The core of a servo motor's rotor is 35 mm long and made of 70 of these sheets, which comes to 700,000 a year. Eight magnets, 11 mm wide and hollowed to a 16 mm radius, are glued round it at 45 degree steps, and the core is pressed on a 16 mm shaft with a keyway 4 mm wide and 1 mm deep, which must lie under the middle of one magnet. It passes on 1.9 N m and turns at up to 4,000 rpm with frequent reversals.

Seventy sheets in 35 mm makes them 0.5 mm thick, stamped in a progressive die from the common grade M400-50A. The outside is 32 mm, to fit the magnets' hollow.

Between the magnets stand eight ribs, 1.2 mm wide and 0.8 mm high. They leave about 0.08 mm at each side of a magnet's foot, so the ribs space the magnets and no gluing jig has to. The bore is 15.96 mm, a press fit of 0.04 mm on the shaft. A tongue 3.9 mm wide and 0.9 mm high enters the keyway with a little play and clocks the poles.

Quick reversals reward a light rotor. Eight 3.5 mm holes on a 24 mm circle take out about an eighth of the iron. They lie under the middles of the magnets, where the flux parts to both sides and the core carries least.

CAD program (FreeCAD, mm):

```python
"""Rotor lamination."""

import FreeCAD as App
import Part
from FreeCAD import Vector

SHEET = 0.5
POLES = 8
CORE_D = 32
CORE_SEAT_D = 16
CORE_PRESS = 0.04
CORE_HOLES = (24, 3.5)  # circle, diameter
CORE_KEYWAY = (4, 1)  # width and depth, in the shaft: it clocks the poles
TONGUE_PLAY = 0.1
RIB_W = 1.2
RIB_H = 0.8

ORIGIN = Vector(0, 0, 0)
Z = Vector(0, 0, 1)


def rounded_block(x, y, length, width, radius):
    """Sheet-thick block centred on x, y, with its upright edges rounded."""
    block = Part.makeBox(length, width, SHEET, Vector(x - length / 2, y - width / 2, 0))
    upright = [e for e in block.Edges if e.BoundBox.ZLength > SHEET / 2]
    return block.makeFillet(radius, upright)


def core_bore():
    """With the tongue that enters the shaft's keyway, under the middle of a pole."""
    bore = Part.makeCylinder((CORE_SEAT_D - CORE_PRESS) / 2, SHEET)
    bore.rotate(ORIGIN, Z, -90)  # seam inside the tongue
    tongue = rounded_block(0, -CORE_SEAT_D / 2, CORE_KEYWAY[0] - TONGUE_PLAY, 2 * (CORE_KEYWAY[1] - TONGUE_PLAY), 0.25)
    return bore.cut(tongue)


lamination = Part.makeCylinder(CORE_D / 2, SHEET)
lamination.rotate(ORIGIN, Z, 180 / POLES)  # seam inside a rib

rib = rounded_block(CORE_D / 2, 0, 2 * RIB_H, RIB_W, 0.3)  # ribs that space the magnets
ribs = [rib.rotated(ORIGIN, Z, (i + 0.5) * 360 / POLES) for i in range(POLES)]
lamination = lamination.multiFuse(ribs).removeSplitter()

hole = Part.makeCylinder(CORE_HOLES[1] / 2, SHEET, Vector(CORE_HOLES[0] / 2, 0, 0))
holes = [hole.rotated(ORIGIN, Z, i * 360 / POLES) for i in range(POLES)]
lamination = lamination.cut([core_bore()] + holes).removeSplitter()

result = lamination
Part.show(result)
```
